This is the amber front of a pedal reflector: it must send headlamp light back to its source. There are two per pedal, 600,000 a year.

Heights from the floor of the tray that it sits in, in mm:
- Tray well: 56.6 × 15.8, corner radius 2.8, walls 4.2 high.
- A lug in the middle of each end wall, 5 wide, reaches in 1.2. Its underside is at 2.6 by the wall and rises at 20° inward. The lugs snap over this part and hold it down.
- Back plate: acrylic, 1 thick, lying on the floor, 56.2 × 15.4, with a notch 5.8 wide and 2.6 deep in the middle of each end. Its welding ridge, 0.5 wide, follows a rectangle of 49.9 × 14.3.

The space between plate and lens must stay dry. Expect sun, rain, grit and knocks. ISO 6742-2 applies.

Clear, weatherproof and easy to weld, acrylic suits a lens. It is injection moulded, with a core that carries the prisms.

The front is smooth, and its top lies 0.2 mm below the tray's rim. Behind a 1.7 mm face hang 160 cube-corner prisms, 2.7 mm on a side and 1.1 mm deep. They turn light back only against air, so their tips stay 0.2 mm clear of the back plate, and a closed rim is welded to the plate all round. The rim is 1.1 mm wide on the long sides, with the ridge on its middle.

At each end a key 5.4 mm wide drops into the plate's notch and locates the two for welding. Above it a 5.8 mm channel lets the lug pass, down to a ledge at 2.87 mm. The lug catches 0.6 mm of this ledge, and its slope presses the lens down.

The prisms are coarse, so brightness has to be tested.

CAD program (CadQuery, mm):

```python
"""Lens. The origin lies on the housing's floor. Cube-corner prisms hang in the room above the back plate."""

from math import cos, radians, sin, sqrt, tan
import cadquery as cq

RIM_R = 0.5
TRAY_L, TRAY_W, TRAY_H, TRAY_R, TRAY_T = 59, 18.2, 5.4, 4, 1.2
PAD_H = 1
LUG_W, LUG_REACH, LUG_H = 5, 1.2, 1.6
LUG_CATCH, LUG_RAMP = 0.6, 20
LENS_RIM, LENS_MARGIN, KEY_REACH = 1.1, 3.7, 2.4
LENS_H, LENS_T, BACK_T = 4, 1.7, 1
PRISM, PRISM_ROWS, PRISM_COLUMNS = 2.8, 5, 16
PLAY, MOULD_DRAFT = 0.2, 1
PRELOAD = 0.15                                  # snaps are drawn unbent, this far into what they press on
FLOOR_Z, RIM_Z = PAD_H + TRAY_T, PAD_H + TRAY_H
WELL_L, WELL_W, WELL_R = TRAY_L - 2 * TRAY_T, TRAY_W - 2 * TRAY_T, TRAY_R - TRAY_T
LENS_L, LENS_W = WELL_L - 2 * PLAY, WELL_W - 2 * PLAY
CHANNEL_W = LUG_W + 4 * PLAY
SIDES = (0, 180)                                # the prisms come in two sets, half a turn apart


def slope(angle):
    return tan(radians(angle))


def lug_z(x):
    """The underside of a reflector housing's lug."""
    return RIM_Z - LUG_H + (WELL_L / 2 - x) * slope(LUG_RAMP)


def rounded(length, width, radius):
    return cq.Sketch().rect(length, width).vertices().fillet(radius)


under, row, side = LENS_H - LENS_T, PRISM * sqrt(3) / 2, PRISM - 0.1
corner_r = side / sqrt(3)
a, b, c = [
    cq.Vector(corner_r * cos(radians(t)), corner_r * sin(radians(t)), under) for t in (90, 210, 330)
]
tip = cq.Vector(0, 0, under - side / sqrt(6))
prism = cq.Solid.makeSolid(cq.Shell.makeShell([
    cq.Face.makeFromWires(cq.Wire.makePolygon(points, close=True))
    for points in ((a, b, c), (a, tip, b), (b, tip, c), (c, tip, a))
]))
prisms = (
    cq.Workplane("XY", origin=(-PRISM / 4, -row / 6, 0))
    .rarray(PRISM, row, PRISM_COLUMNS, PRISM_ROWS)
    .eachpoint(lambda loc: prism.moved(loc), True)
)

lens = (
    cq.Workplane("XY", origin=(0, 0, BACK_T))
    .placeSketch(rounded(LENS_L, LENS_W, WELL_R - PLAY))
    .extrude(LENS_H - BACK_T, taper=MOULD_DRAFT)
)
room = (
    cq.Workplane("XY", origin=(0, 0, BACK_T))
    .placeSketch(rounded(LENS_L - 2 * LENS_MARGIN, LENS_W - 2 * LENS_RIM, RIM_R))
    .extrude(under - BACK_T, taper=MOULD_DRAFT)
)
lens = lens.cut(room)
for turn in SIDES:
    lens = lens.union(prisms.rotate((0, 0, 0), (0, 0, 1), turn))

# at each end: a key for the back plate, a channel for the lug to pass, and the ledge that it catches
keys = (
    cq.Workplane("XY")
    .rarray(LENS_L - KEY_REACH, 1, 2, 1)
    .rect(KEY_REACH, CHANNEL_W - 2 * PLAY)
    .extrude(BACK_T)
)
lens = lens.union(keys)
ledge = lug_z(WELL_L / 2 - LUG_REACH + LUG_CATCH - PRELOAD) - FLOOR_Z
for z, reach in ((0, LUG_REACH - LUG_CATCH), (ledge, LUG_REACH + 2 * PLAY)):
    channels = (
        cq.Workplane("XY", origin=(0, 0, z))
        .rarray(WELL_L, 1, 2, 1)
        .rect(2 * reach, CHANNEL_W)
        .extrude(LENS_H)
    )
    lens = lens.cut(channels)

result = lens
```
